- Job: carries one swivel castor and one laser scanner under the front tower of a driverless carrier, and ties the chassis plates together there.
- Datum: x forward from the tower's rear face, y outward from the centreline, z up from the floor.
- Castor: plate 110 x 136 against the underside at z 170, centred at x 250, y 285; M10 screws from below at 80 x 105; trail 38.
- Scanner: 80 x 80, also underneath, centred at x 420, y 300; M5 screws at 66 x 66; its cable rises at x 405.
- Chassis plates: bulkhead face at x 24; cheek's outer face at y 260 up to x 135, and from there the cheek (y 245 to 260) stands on the shelf; front tie at x 471; a cross web stands on the shelf at x 429 to 441; side skirt at y 397, whose inner face turns inward from x 450 and reaches y 367 at x 471. A strut meets the underside at y 215 to 223.
- Cables for the base pass up near x 90, y 325; a lamp lead passes at x 398, y 362.
- Load: 3.4 kN up through the castor.
- Needed: 100 a year, for left and right.

The shelf is a flat 12 mm plate of S355, laser-cut and welded into the chassis. Its threads are cut after welding, so heat cannot pull them out of place.

Behind x 135 it butts against the cheek. Ahead of that it runs under the cheek to y 213, so the castor's plate, which starts at y 217, and the strut are both fully covered.

With the castor turned outward, the load acts 63 mm outside the cheek: 3.4 kN x 63 mm = 214 N m. Counting only the 110 mm above the castor's plate, 12 mm gives 2,640 mm³ and 81 MPa.

An 80 x 80 window takes the base cables; holes of 26 and 16 take the scanner's and the lamp's leads. The front outer corner is cut off inside the skirt. Every hole goes right through, so the same plate turned over serves the other side.

The part in build123d (millimetres):

```python
"""Castor shelf. x and y are the brief's; z = 0 is the underside, 170 above the floor."""

from build123d import *

HALF = 400  # half the tower's width
SIDE_END = 452  # where the side faces end and the chamfers begin
BASE_FRONT = 486
MARKER_X = (64, 398)
SKIRT = 3
SKIRT_IN = HALF - SKIRT
PLATE, HEAVY = 12, 15  # chassis plates
BULKHEAD_X = 12
CHEEK_Y = 245  # inner face
CHEEK_OUT = CHEEK_Y + HEAVY
TIE_X = BASE_FRONT - SKIRT - PLATE
CASTOR_AT = (250, 285)
CASTOR_HOLES = (80, 105)
CHEEK_STEP = 135
SCANNER_AT = (420, 300)
SCANNER_PITCH = 66
SIDES = (-1, 1)
UP = (Align.CENTER, Align.CENTER, Align.MIN)


def grid(centre, across, along):
    return [(centre[0] + i * across / 2, centre[1] + j * along / 2) for i in SIDES for j in SIDES]


def outline(plane, corners):
    """A polygon; a corner (u, v, r) is rounded."""
    with BuildSketch() as sketch:
        Polygon(*[c[:2] for c in corners], align=None)
        for u, v, radius in (c for c in corners if len(c) > 2):
            fillet(sketch.vertices().sort_by_distance((u, v, 0))[0], radius)
    return plane * sketch.sketch


def slab(plane, corners, thickness, mode=Mode.ADD):
    extrude(outline(plane, corners), amount=thickness, dir=plane.z_dir, mode=mode)


def rounded(u, v, radius):
    """Corners of a rectangle over the spans u and v."""
    return [(a, b, radius) if radius else (a, b) for a, b in ((u[0], v[0]), (u[1], v[0]), (u[1], v[1]), (u[0], v[1]))]


def window(plane, centre, size, radius, depth):
    slab(plane, rounded(*[(c - s / 2, c + s / 2) for c, s in zip(centre, size)], radius), depth, Mode.SUBTRACT)


def holes(plane, points, diameter, depth):
    with Locations(*[plane.location * Pos(*p) for p in points]):
        Cylinder(diameter / 2, depth, align=UP, mode=Mode.SUBTRACT)


rear, inner = BULKHEAD_X + PLATE, 213
with BuildPart() as part:
    slab(Plane.XY, [(rear, CHEEK_OUT), (CHEEK_STEP, CHEEK_OUT), (CHEEK_STEP, inner, 10), (TIE_X, inner), (TIE_X, 362), (SIDE_END - 4, SKIRT_IN), (rear, SKIRT_IN)], PLATE)
    holes(Plane.XY, grid(CASTOR_AT, *CASTOR_HOLES), 10, PLATE)
    holes(Plane.XY, grid(SCANNER_AT, SCANNER_PITCH, SCANNER_PITCH), 5, PLATE)
    window(Plane.XY, (90, 325), (80, 80), 12, PLATE)  # cable ways
    holes(Plane.XY, [(SCANNER_AT[0] - 15, SCANNER_AT[1])], 26, PLATE)
    holes(Plane.XY, [(MARKER_X[1], SCANNER_AT[1] + 62)], 16, PLATE)

result = part.part
```
